A swing arm on the robot's track frame needs a pin to turn on. Two steel plates, each 5 mm thick, stand 39 mm apart, with a 16.2 mm hole in each. The arm between them turns in two flanged composite bushes of 20 mm bore and 16.5 mm length, one at each end.

The front arm is the worst case: at full bump it presses on its pin with about 6 kN, shared by the two bushes. The arm only rocks; it never spins. Wheels turn 2.5 mm outside the plates, so nothing may stand out beyond the plates' outer faces.

The place is wet, muddy and seldom greased. The frame is assembled lying on one plate, with the other put on last. Make 360 a year.

Since the second plate goes on last, the plates themselves can keep the pin in. I give it a 20 mm body and a 16 mm spigot at each end, and need no thread, clip or head. The spigots end flush with the plates' outer faces, clear of the wheels.

The body is 38.8 mm long, 0.2 mm less than the gap, so the plates don't clamp it. Its diameter is 19.96 mm, for a running fit in the bushes.

Each end carries 3 kN about 11 mm from the plate's middle. That bends the body with 33 N m: 33,000 / 785 = 42 MPa. Stainless 304 bears this easily and won't rust in the bushes. The pin is turned from bar and parted off, and the second spigot is turned in a collet. Small chamfers lead it into bushes and plates.

The model, in CadQuery:

```python
"""Pivot pin. A shouldered pin that the two frame plates shut in."""

import cadquery as cq

FRAME_T, FRAME_GAP = 5, 39
PIVOT_D = 20
PIVOT_SPIGOT = 16

d = PIVOT_D
spigot = PIVOT_SPIGOT

half, end = FRAME_GAP / 2 - 0.1, FRAME_GAP / 2 + FRAME_T
spigots = cq.Workplane("XY").cylinder(2 * end, spigot / 2).edges("%CIRCLE").chamfer(0.5)
pin = (
    cq.Workplane("XY")
    .cylinder(2 * half, d / 2 - 0.02)
    .edges("%CIRCLE")
    .chamfer(0.4)
    .union(spigots)
)

result = pin
```
